- Joins three incoming contacts to one outgoing contact inside a solar branch connector; 50,000 a year.
- Datum: the middle contact's axis. Incoming contacts stand on one face at 0 and ±20.5 mm. The outgoing one stands on the opposite face at 0.
- Every contact has a flat foot 5.3 mm across, with a centring pip 2.95 across and 0.7 long. At the middle, two pips face each other and must not touch.
- Each incoming contact brings 10 A, or 12.5 A when the strings are shorted. The joints must stay sound for decades without service.
- It is buried in plastic, in air of -40 to +85 °C. The plastic round it leaves room for 2.8 mm of thickness, 12.9 of width and 53.9 of length.

Only the outer contacts send current along the bar, 10 A from each side; the middle one passes straight through. A flat strip of copper ETP is enough, pierced and blanked in one die.

It is 1.9 mm thick. Two 0.7 pips in the middle hole then stay 0.5 apart, so both feet can seat. The width is 9 mm, which leaves 1.9 x 6 = 11.4 mm² beside a hole, or 0.9 A/mm². The 3.0 mm holes centre the pips with 0.05 of play, and 3 mm of metal, 1.6 thicknesses, remains out to the edge. The ends are round about the outer holes, so that margin holds there too.

The feet are laser welded all round, as a screwed or pressed joint could loosen unseen in the plastic. Tin goes on after welding.

CAD program (FreeCAD, mm):

```python
"""Busbar."""

import FreeCAD as App
import Part
from FreeCAD import Vector

PITCH = 20.5
PORTS = (PITCH, 0, -PITCH)
BUS_T, BUS_W, BUS_HOLE = 1.9, 9, 3

r = BUS_W / 2
x = -BUS_T / 2

outline = Part.Wire([
    Part.LineSegment(Vector(x, -PITCH, -r), Vector(x, PITCH, -r)).toShape(),
    Part.Arc(Vector(x, PITCH, -r), Vector(x, PITCH + r, 0), Vector(x, PITCH, r)).toShape(),
    Part.LineSegment(Vector(x, PITCH, r), Vector(x, -PITCH, r)).toShape(),
    Part.Arc(Vector(x, -PITCH, r), Vector(x, -PITCH - r, 0), Vector(x, -PITCH, -r)).toShape(),
])
bar = Part.Face(outline).extrude(Vector(BUS_T, 0, 0))

for y in PORTS:
    bar = bar.cut(Part.makeCylinder(BUS_HOLE / 2, BUS_T + 2, Vector(x - 1, y, 0), Vector(1, 0, 0)))

result = bar
Part.show(result)
```
